Design the metal body of a driven wheel for an indoor transport robot. A gearbox with its own strong bearings carries the wheel, so no axle or bearing is needed here.

- Tyre: polyurethane, 8 mm thick, to be moulded onto the body. Finished wheel: 200 mm diameter, 50 mm wide.
- Gearbox output: an 80 mm round flange with eight M6 threads on a 63 mm circle. Its face lies 9 mm outside the wheel's inner edge, which is the datum.
- The wheel is fitted and removed from outside, with the gearbox in place.
- Load: 3 kN on the wheel and 120 N m peak torque, both directions.
- The wheel must run true enough for smooth travel at 1.6 m/s.
- Two per robot, 600 a year.

At 600 a year, a sand casting needs only a simple pattern and avoids cutting most of a 184 mm steel bar into chips. Cast iron is stiff and gives the tyre a firm rim to bond to.

The rim is 184 mm outside and 50 mm wide. It is 8 mm thick at the web and thins toward its edges, because the inside has 2 degrees of draft. Fillets of 4 mm join it to the web.

The flange's position puts the 10 mm web near the inner edge, from 5 to 15 mm. A turned recess, 80.03 mm wide and 4 mm deep, centres the wheel on the flange, and a raised pad on the outside gives the screw heads a machined face. Eight 6.6 mm holes take M6 screws, reached through the open outer side. At 120 N m each screw position carries only 120 / (8 x 0.0315) = 476 N, well within what clamping friction holds.

Six 24 mm holes in the web save about 0.2 kg.

The model, in CadQuery:

```python
"""Wheel hub."""

import math
import cadquery as cq

FRAME_Y = 270
TRACK = 670
WHEEL_W = 50
RIM_D = 184
RIM_T = 8
WEB_T = 10
HUB_BORE = 40
HUB_BOSS_D = 88
HUB_SEAT = 4
WEB_HOLE_D = 24
WEB_HOLE_PCD = 124
WEB_HOLES = 6
HUB_PAD, CAST_DRAFT, CAST_FILLET = 2, 2, 4
BEAM_GAP = 20
BEAM_Y = FRAME_Y + BEAM_GAP
GEAR_SCREWS = 8
OUTPUT_D = 80
OUTPUT_Z = 29
OUTPUT_PCD = 63
HUB_Z = TRACK / 2 - WHEEL_W / 2 - BEAM_Y  # inner face of the wheel, from the gearbox's mounting face on the robot; OUTPUT_Z counts from there too
FREE = {3: 3.4, 4: 4.5, 5: 5.5, 6: 6.6, 8: 9}  # clearance holes
LEAD_IN = 0.5


def profile(*points):
    """Half section of a round piece from (diameter, z)."""
    return cq.Workplane("XZ").polyline([(d / 2, z) for d, z in points]).close()


WEB_Z = OUTPUT_Z - HUB_Z
WEB_IN = WEB_Z - HUB_SEAT
WEB_OUT = WEB_IN + WEB_T
HUB_FACE, HUB_SEAT_D = WEB_OUT + HUB_PAD, OUTPUT_D + 0.03  # H7 on the reducer's output flange


def rim_inside(z):
    """The cast inside of the rim opens away from the web."""
    return RIM_D - 2 * RIM_T + 2 * max(WEB_IN - z, z - WEB_OUT) * math.tan(math.radians(CAST_DRAFT)), z


hub = (
    profile((HUB_BORE, WEB_Z), (HUB_SEAT_D, WEB_Z), (HUB_SEAT_D, WEB_IN + LEAD_IN), (HUB_SEAT_D + 2 * LEAD_IN, WEB_IN),
            rim_inside(WEB_IN), rim_inside(0), (RIM_D, 0), (RIM_D, WHEEL_W), rim_inside(WHEEL_W), rim_inside(WEB_OUT),
            (HUB_BOSS_D + 2 * HUB_PAD, WEB_OUT), (HUB_BOSS_D, HUB_FACE), (HUB_BORE, HUB_FACE))
    .revolve(360, (0, 0, 0), (0, 1, 0))
    .edges("%CIRCLE")
    .filter(lambda e: abs(2 * e.radius() - rim_inside(WEB_IN)[0]) < 0.01)
    .fillet(CAST_FILLET)
)
hub = (
    hub.copyWorkplane(cq.Workplane("XY", origin=(0, 0, WHEEL_W)))
    .polarArray(OUTPUT_PCD / 2, 0, 360, GEAR_SCREWS)
    .hole(FREE[6])
    .polarArray(WEB_HOLE_PCD / 2, 0, 360, WEB_HOLES)
    .hole(WEB_HOLE_D)
)

result = hub
```
